A round thruster motor, 66 in diameter, has to be gripped beside the edge of a plate. Design one half of the grip; a second copy, turned over, closes it from the other side. We need 8 halves a year.

Datum is the motor's axis. The plate is of painted titanium, 15 thick. It lies in the plane of the axis, and its edge runs parallel to it, 36 away. It has two 6.6 holes, 48 from the axis and 66 apart. Along the motor 141 of full diameter are free, between the duct's collar and the rear cap's edge. The plate's hole next to the cap lies 16 from that edge.

The motor pushes along its axis with 230 N either way, and twists with up to 9 N m. It hangs outside the hull in sea water, and must come off with a hex key.

The grip must hold by friction. The twist is 9 / 0.033 = 273 N at the motor's skin, and with 230 N of thrust that makes 357 N. Two M6 screws on the free side, at 5 N m, pull with about 4.2 kN each. At a friction of 0.1 on both halves that gives some 1,670 N.

To let them squeeze, the free ear stands 1 off the split, so 2 stay open between the halves. The other ear lies flat on the plate, 7.5 off the axis, and is 9 thick. The free one is 15.5, as it bends.

The wall is 6 round the motor and the half is 90 long, which spreads the grip. In each ear one hole is tapped and one is clear, so a half turned over takes the other's screws, and one piece serves both sides.

It is milled from 6061-T6, tumbled, and hard anodised against the sea. The coat isn't enough by itself: beside the titanium plate and stainless screws, aluminium pits wherever it lies bare, and the screws would seize. So they go in with thread-locking compound, which keeps the sea out of the threads, and the plate's paint must be whole under the ears.

The model, in build123d:

```python
"""Main clamp."""

from collections import namedtuple
from functools import cache
from build123d import *

TAIL_PLATE = 15
Motor = namedtuple("Motor", "body stator bore core shaft abut bearing width neck track seal stub pin hub tip pitch chords clamp clamp_z plate")
MAIN = Motor(66, 60, 42, 24, 15, 18, 28, 7, 14, 17, 30, 12, 4, 54, 215, 140, (42, 88), 78, (-183, -93), TAIL_PLATE)
EAR, EAR_BOLT, EAR_FILLET = 9, 9, 4
PITCH = {3: 0.5, 4: 0.7, 5: 0.8, 6: 1, 8: 1.25, 10: 1.5, 12: 1.75}
TAP_DRILL = {3: 2.5, 4: 3.3, 5: 4.2, 6: 5, 8: 6.8, 10: 8.5, 12: 10.2, 20: 18.5, 24: 22.5}  # M20 and M24 are of 1.5 pitch
CLEAR = {3: 3.4, 4: 4.5, 5: 5.5, 6: 6.6, 8: 9, 10: 11, 12: 13.5}
Y = Vector(0, 1, 0)
BOTH = (1, -1)
Drilling = namedtuple("Drilling", "at along d depth blind tap pitch thread sink ream", defaults=(False, 0, 0, 0, 0, False))


def plain(at, along, d, depth, blind=False):
    return Drilling(Vector(at), along, d, depth, blind)


def tapped(at, along, m, thread, blind=False, pitch=None):
    pitch = pitch or PITCH[m]
    return Drilling(Vector(at), along, TAP_DRILL[m], thread + 3 * pitch * blind, blind, m, pitch, thread)


def drill(holes):
    """Cuts holes from the piece being built; blind ones end in the drill's point."""
    for h in holes:
        mouth = [(h.sink, 0), (h.d, (h.sink - h.d) / 2)] if h.sink else [(h.tap or h.d, 0)]
        thread = [(h.tap, h.thread), (h.d, h.thread)] if 0 < h.thread < h.depth else []
        floor = [(h.d, h.depth), (0, h.depth + 0.3 * h.d)] if h.blind else [(h.d if thread else h.tap or h.d, h.depth), (0, h.depth)]
        place = Plane(h.at, z_dir=h.along)
        revolve(place * half_section((0, 0), *mouth, *thread, *floor), Axis(h.at, h.along), mode=Mode.SUBTRACT)


def half_section(*steps):
    """The half section of a turned piece, from (diameter, z) corners."""
    with BuildSketch(Plane.XZ) as section:
        with BuildLine():
            Polyline(*[(d / 2, z) for d, z in steps], close=True)
        make_face()
    return section.sketch


def clamp_bolts(m):
    return [(s * (m.clamp / 2 + EAR_BOLT), z) for s in BOTH for z in (m.clamp_z[0] + 12, m.clamp_z[1] - 12)]


def ear_top(m):
    return m.plate / 2 + EAR


def clamp_length(m):
    return m.clamp_z[1] - m.clamp_z[0]


def clamp_holes(m):
    """One end is tapped, so that a half turned over takes the other's screws."""
    spots = [(Vector(x, ear_top(m), z - sum(m.clamp_z) / 2), ear_top(m) - (m.plate / 2 if x > 0 else 1)) for x, z in clamp_bolts(m)]
    return [plain(p, -Y, CLEAR[6], depth) if p.Z > 0 else tapped(p, -Y, 6, depth) for p, depth in spots]


def clamp_section(m):
    """Half a split clamp: the ear at +x lies on the plate, the free one at -x stands 1 off the split."""
    reach = m.clamp / 2 + EAR_BOLT + 8
    with BuildSketch() as section:
        Circle(m.clamp / 2)
        Rectangle(2 * reach, 2 * ear_top(m))
        fillet([v for v in section.vertices() if abs(v.Y - ear_top(m)) < 0.01 and abs(v.X) < reach - 1], EAR_FILLET)
        Circle(m.body / 2, mode=Mode.SUBTRACT)
        Polygon((-2 * reach, 1), (-2 * reach, -reach), (2 * reach, -reach), (2 * reach, m.plate / 2), (0, m.plate / 2), (0, 1), align=None, mode=Mode.SUBTRACT)
    return section.sketch


def clamp(m):
    with BuildPart() as half:
        extrude(clamp_section(m), clamp_length(m) / 2, both=True)
        drill(clamp_holes(m))
    return half.part


@cache
def make_main_clamp():
    return clamp(MAIN)


result = make_main_clamp()
```
